A track frame has windows in its sloping upper walls, through which a mechanic reaches a grease valve now and then. Between services each window must be shut.

- The window is round, 32 mm across, in an 8 mm steel wall.
- Two M6 threads lie 27 mm either side of its centre, along the frame.
- Across the slope the wall is flat for 42 mm, centred on the window; beyond that it bends away.
- The valve's tip stays about 10 mm below the wall's outer surface.
- Mud and gravel fall on it from the track. There is no other load and no pressure.
- It is taken off outdoors with a hexagon key.
- 80 a year.

Nothing stands out of the window, so a flat plate closes it. I laser-cut it from 2 mm DC01 and paint it; there is no load that asks for more.

It is 70 mm long and 44 mm wide. Across the slope that laps the window by 6 mm on each side and ends 1 mm past the flat, where the wall bends away, so the plate still lies flat. Lengthwise it has room for the two screws, with 8 mm from each hole's centre to the end.

The holes are 6.6 mm for M6, and the corners have an 8 mm radius, so they don't catch clothing or clippings. The plate is symmetrical and fits either way round.

CAD program (FreeCAD, mm):

```python
"""Grease cover."""

import FreeCAD as App
import Part
from FreeCAD import Vector

CLEAR = {5: 5.5, 6: 6.6, 8: 9, 10: 11, 12: 13, 16: 17}  # clearance holes
SIDES = (1, -1)
GREASE_COVER, GREASE_SCREWS = (70, 44, 2), 54


def holes(shape, d, *points):
    height = shape.BoundBox.ZMax
    return shape.cut([Part.makeCylinder(d / 2, height + 2, Vector(x, y, -1)) for x, y in points])


def pair(x, y, spacing):
    return [(x + s * spacing / 2, y) for s in SIDES]


length, width, thickness = GREASE_COVER
cover = Part.makeBox(length, width, thickness, Vector(-length / 2, -width / 2, 0))
corners = [
    e for e in cover.Edges
    if e.BoundBox.ZLength > thickness / 2 and e.BoundBox.XLength < 1 and e.BoundBox.YLength < 1
]
cover = cover.makeFillet(8, corners)
cover = holes(cover, CLEAR[6], *pair(0, 0, GREASE_SCREWS))

result = cover
Part.show(result)
```
